- This part grips one flat blade of a 16 A plug and passes its current to a copper rail.
- The blade is 6 mm wide and 2 mm thick. It comes straight down, its thickness centred over the rivet and its width within 0.5 mm of centre.
- A 1.4 mm rivet fixes the part to the rail, and solder is added afterwards.
- Room, from the rivet's axis: 4.8 mm each way across the blade's thickness, 2.9 mm each way along its width, and 20 mm above the rail.
- Unplugging pulls with up to 20 N.
- It must keep its grip through repeated plugging, in air up to 60 °C.
- 72,000 a year are needed.

Repeated plugging calls for a spring that stays elastic, and 16 A calls for fair conductivity. Tinned phosphor bronze offers both, and at 72,000 a year a progressive die pays.

The strip is 0.8 mm thick and 4.8 mm wide, bent into a lyre. Two leaves rise from a flat foot, close to a throat 13.5 mm up and flare out again to guide the blade. The rounded throat is just under 1 mm wide, so a 2 mm blade moves each leaf about 0.52 mm. Over a 13.1 mm leaf the strain is 3 × 0.8 × 0.52 / (2 × 13.1²) = 0.36 %. By the same beam the grip is at most about 16 N a leaf, still to be tested.

A knee 6 mm up leaves the foot wide enough for the rivet's 1.5 mm hole between the leaves. Inner bend radii are 1.6 mm, twice the thickness.

The part in CadQuery (millimetres):

```python
"""C19 contact."""

import math
import cadquery as cq


class Lyre:
    def __init__(self, w, t, foot, knees, throat, eye):
        self.w, self.t, self.foot = w, t, foot
        self.knees, self.throat, self.eye = knees, throat, eye


C19_LYRE = Lyre(4.8, 0.8, 8.4, [(3.3, 6)], 0.7, 0)
LYRE_H, THROAT_Z, FLARE = 15.8, 13.5, 0.9  # a pin 2 thick spreads the throat
RIVET_HOLE = 1.5


def strip_side(points, radius, d):
    """Points of one side of a strip, d to the left of its middle line: three for each bend."""
    points = [cq.Vector(*p) for p in points]

    def left(a, b):
        u = (b - a).normalized()
        return cq.Vector(-u.y, u.x)

    side = [points[0] + left(*points[:2]) * d]
    for a, b, c in zip(points, points[1:], points[2:]):
        u, v = (b - a).normalized(), (c - b).normalized()
        turn = math.copysign(1, u.cross(v).z)
        inward = (v - u).normalized()
        centre = b + inward * (radius / math.cos(u.getAngle(v) / 2))
        r = radius - turn * d
        side += [centre - left(a, b) * (turn * r), centre - inward * r, centre - left(b, c) * (turn * r)]
    side.append(points[-1] + left(*points[-2:]) * d)
    return [(p.x, p.y) for p in side]


def bent(points, t, r=None):
    """Section of a strip, t thick, bent along a middle line with inner radius r."""
    radius = (r or t) + t / 2
    there = strip_side(points, radius, t / 2)
    back = strip_side(points, radius, -t / 2)[::-1]
    section = cq.Workplane("YZ").moveTo(*there[0])
    for side in (there, back):
        if side is back:
            section = section.lineTo(*side[0])
        for i in range(1, len(side) - 1, 3):
            section = section.lineTo(*side[i]).threePointArc(side[i + 1], side[i + 2])
        section = section.lineTo(*side[-1])
    return section.close()


def lyre_line(lyre):
    throat = (lyre.throat + lyre.t) / 2
    leaf = [(lyre.foot / 2, lyre.t / 2), *lyre.knees, (throat, THROAT_Z), (throat + FLARE, LYRE_H)]
    return [(-y, z) for y, z in leaf[::-1]] + leaf


lyre = C19_LYRE

leaves = bent(lyre_line(lyre), lyre.t, 2 * lyre.t).extrude(lyre.w / 2, both=True)
rivet_hole = cq.Workplane("XY", origin=(lyre.eye, 0, 0)).circle(RIVET_HOLE / 2).extrude(lyre.t)

result = leaves.cut(rivet_hole)
```
